Both ends of a 15 mm toothed belt with 3 mm pitch meet in a clamp on a sliding carriage, and this piece presses them into the clamp's grooved lower plate. That plate is 86 mm long and 34.6 mm wide, and the belt's back lies flush with its top. Measured from its centre, M4 threads in the carriage below lie at 34 mm each way along the belt and 11 mm each way across it. The clamp sits in a channel 35 mm wide, and a fixed cover passes 17.6 mm above the belt's back. The belt pulls with up to 205 N. Thirty are made a year.

The teeth carry the pull, and the cap only has to keep them in their grooves. Each belt end fills about 13 grooves, so 205 N is 16 N a tooth.

I cut the cap from 4.76 mm aluminium plate, 86 x 34.6 mm, the same outline as the grooved plate. That leaves 0.2 mm at each side of the channel. The four screws stand close beside the belt, 22 mm apart across it, so the plate bridges only a short gap and presses evenly.

The height allows ordinary cap screws: 4.8 mm of plate and a 4 mm head use half of the 17.6 mm. Plain 4.5 mm holes are therefore enough, and no countersinking is needed. A laser cuts the outline with 2 mm corners, the holes are drilled, and the piece is tumbled and anodised.

The part in build123d (millimetres):

```python
"""Y belt cap."""

from functools import cache, wraps
from types import SimpleNamespace as Sizes
from build123d import *

PLATE_5 = 4.76
RAIL_EDGE = -13
HGR15 = Sizes(w=15, h=15, pitch=60, screw=4, bore=4.5, seat=9.7, block=(61.4, 34, 28), under=4.3, body=39.4, holes=((-13, 13), (-13, 13)), thread=5, nipple=12)
HTD3 = Sizes(pitch=3, teeth=20, tip=18.3, flange=23, back=1.2, groove=1.9, hub=20)
Y = Sizes(length=580, start=275, carriage=430, travel=(-180, 20), drive=85, idler=533, axis=40, side=1, guide=HGR15, rail=(180, 340), rail_y=RAIL_EDGE - HGR15.w / 2,
          blocks=(-32, 32), belt=HTD3, belt_w=15, belt_y=16, bearing=(5, 11, 5), clip=(4, 9, 0.7), fork=(-10, 16, 26, 42), pull=(-7, 7), trips=(-165, 5),
          stub=(28.5, 41), driven=33.5, clamp=(-34, 34), buffer=15, sense=-1, drive_rating=dict(rated=80, peak=205, speed=600))
CLEARANCE = {3: 3.4, 4: 4.5, 5: 5.5, 6: 6.6, 8: 9}
AL_6061 = "aluminium 6061-T6"
SILVER = "aluminium"
UP = (0, 0, 1)
DOWN = (0, 0, -1)
CUT, BOTH = Mode.SUBTRACT, (-1, 1)
drawing = Sizes(holes=[], edges=[], drilled=True)


def piece(**entry):
    """Enters a piece in the parts list and keeps its holes and dressed edges; .blank() is the piece before drilling and dressing."""
    def enter(build):
        def run(drilled):
            drawing.holes, drawing.edges, drawing.drilled = [], [], drilled
            shape = build()
            make.holes, make.edges = drawing.holes, drawing.edges
            return shape

        make = cache(wraps(build)(lambda: run(True)))
        make.blank, make.folder = cache(lambda: run(False)), build.__name__[len("make_"):]
        make.name = make.folder.replace("_", " ").capitalize()
        make.entry = entry if "bought" in entry else {"folder": make.folder, **entry}
        return make
    return enter


def made(material, finish, **words):
    return piece(material=material, finish=finish, **words)


def frame(origin=(0, 0, 0), z=UP, x=None):
    return Plane(origin=origin, x_dir=x, z_dir=z).location


def grid(xs, ys, zs):
    xs, ys, zs = (v if isinstance(v, (tuple, list)) else [v] for v in (xs, ys, zs))
    return [(x, y, z) for x in xs for y in ys for z in zs]


def span(limits):
    return limits[1] - limits[0]


def prism(axis, outline, start, end, voids=(), mode=Mode.ADD):
    """Extrudes corners (u, v) or (u, v, radius) along an axis; u and v are the other two axes in their order."""
    plane = {"x": Plane.YZ.offset(start), "y": Plane.XZ.offset(-end), "z": Plane.XY.offset(start)}[axis]
    with BuildSketch(plane, mode=Mode.PRIVATE) as section:
        Polygon(*[p[:2] for p in outline], align=None)
        for u, v, radius in (p for p in outline if len(p) > 2 and p[2]):
            fillet(section.vertices().sort_by_distance((u, v, 0))[0], radius)
        for void in voids:
            Polygon(*void, align=None, mode=CUT)
    extrude(section.sketch, end - start, dir=plane.z_dir, mode=mode)


def block(xs, ys, zs, r=0, axis="z", mode=Mode.ADD):
    """A box between limits (one number: so wide about the middle), its edges along the axis rounded by r."""
    limits = {k: sorted(v) if isinstance(v, (tuple, list)) else (-v / 2, v / 2) for k, v in zip("xyz", (xs, ys, zs))}
    along = limits.pop(axis)
    (u0, u1), (v0, v1) = limits.values()
    prism(axis, [(u0, v0, r), (u1, v0, r), (u1, v1, r), (u0, v1, r)], *along, mode=mode)


def turned(outline, points=((0, 0, 0),), way=UP, mode=Mode.ADD):
    """Revolves corners (diameter, length) about the way, at each point."""
    with BuildPart(mode=Mode.PRIVATE) as body:
        with BuildSketch(Plane.XZ):
            Polygon(*[(d / 2, z) for d, z in outline], align=None)
        revolve(axis=Axis.Z)
    with Locations(*[frame(p, way) for p in points]):
        add(body.part, mode=mode)


def drilled(points, way, d, depth, blind=False, mouth=(), **kind):
    """Holes of full diameter to the depth; a blind one ends in the drill's point."""
    drawing.holes += [dict(at=tuple(p), way=tuple(way), d=d, depth=depth, blind=blind, **kind) for p in points]
    if drawing.drilled:
        wall = list(mouth or [(d, 0)])
        wall += [(d, depth)] if wall[-1][1] < depth else []
        turned([(0, 0), *wall, (0, depth + 0.3 * d * blind)], points, way, CUT)


def cleared(points, way, size, through):
    drilled(points, way, CLEARANCE[size], through)


def clamp_screws(m, z, y=0):
    return grid(m.clamp, [y + side * (m.belt_w / 2 + 3.5) for side in BOTH], z)


def clamp_size(m):
    return span(m.clamp) + 18, m.belt_w + 19.6


def belt_cap(m, holes):
    with BuildPart() as cap:
        block(*clamp_size(m), (0, PLATE_5), 2)
        holes(clamp_screws(m, PLATE_5), DOWN, 4, PLATE_5)
    return cap.part


@made(AL_6061, SILVER)
def make_y_belt_cap():
    return belt_cap(Y, cleared)


result = make_y_belt_cap()
```
